200,000 shafts a year are needed for a direct-drive propeller motor that reaches 83,600 rpm in damp air. Take the top face of the upper bearing as datum. Two ball bearings, 1.5 mm bore, have their outer faces at 0 and -5.9 mm; their inner rings are 2.6 mm outside. The rotor's aluminium top has a 1.5 mm bore (0 to +0.025 mm), from +0.4 to +1.9 mm, and must neither turn nor slide down. A nylon propeller hub sits on it and grips at 1.44 mm between +4.9 and +7.1 mm. Below the lower bearing go a 0.2 mm shim and a 0.3 mm clip of JIS B 2805 size 1.2, and nothing may stand lower than -7.5 mm. Torque is 2.6 mN m, pull 0.4 N; propellers are pressed on with about 50 N, backed at the lower end.

A shoulder is the key to this shaft: it sets the rotor's height and bears on the upper bearing. Upsetting it on a header wastes no bar, which suits this number, and groove and knurl are rolled. Stainless 420 can be hardened and resists damp; both ends are ground afterwards.

The shoulder is 2.2 mm across and 0.4 mm thick, so it touches only the 2.6 mm inner ring. The journal below is 1.495 mm and slides through the bearings. Above the shoulder a 0.9 mm knurl, 1.58 ± 0.025 mm over its teeth, bites 0.015 to 0.053 mm into each side of the rotor's bore, and the smooth 1.5 mm end centres it.

That end stands 5 mm above the rotor for the propeller and stops 0.2 mm inside its hub. The clip's groove is 1.25 mm in diameter and placed for 0.15 mm of end play. The lower end stops at -7.4 mm, within reach of a backing pin.

CAD program (CadQuery, mm):

```python
"""Motor shaft, propeller end up. z = 0 is the lower bearing's outer face; the brief's datum, the top of the upper bearing, lies at z = 5.9. The bell is the rotor's aluminium top."""

import cadquery as cq

SHAFT_D, SHAFT_L, SHAFT_OUT, SHAFT_CHAMFER = 1.5, 14.3, 5, 0.15
JOURNAL_D, SHOULDER_D = 1.495, 2.2  # it slides through the bearings; the bell is pressed home on the shoulder, which rests on the upper inner ring
KNURL_D, KNURL_L = 1.58, 0.9  # a straight knurl, over its teeth, bites into the lower part of the bell; the ground end above it centres the bell
PROP_SEAT = 7.8
SHAFT_FROM = PROP_SEAT + SHAFT_OUT - SHAFT_L
HUB_UNDER = 6.3
TUBE_H = 5.9
SHIM_T = 0.2
CLIP_T = 0.3
GROOVE_D = 1.25
GROOVE_W = 0.4
END_PLAY = 0.15
GROOVE_Z = -END_PLAY - SHIM_T - CLIP_T


def make_shaft():
    groove = (
        cq.Workplane("XY", origin=(0, 0, GROOVE_Z))
        .circle(SHAFT_D)
        .circle(GROOVE_D / 2)
        .extrude(GROOVE_W)
    )
    return (
        cq.Workplane("XY", origin=(0, 0, SHAFT_FROM))
        .circle(JOURNAL_D / 2)
        .extrude(TUBE_H - SHAFT_FROM)
        .faces(">Z")
        .workplane()
        .circle(SHOULDER_D / 2)
        .extrude(HUB_UNDER - TUBE_H)
        .faces(">Z")
        .workplane()
        .circle(KNURL_D / 2)
        .extrude(KNURL_L)
        .faces(">Z")
        .workplane()
        .circle(SHAFT_D / 2)
        .extrude(SHAFT_FROM + SHAFT_L - HUB_UNDER - KNURL_L)
        .faces("<Z or >Z")
        .edges()
        .chamfer(SHAFT_CHAMFER)
        .cut(groove)
    )


result = make_shaft()
```
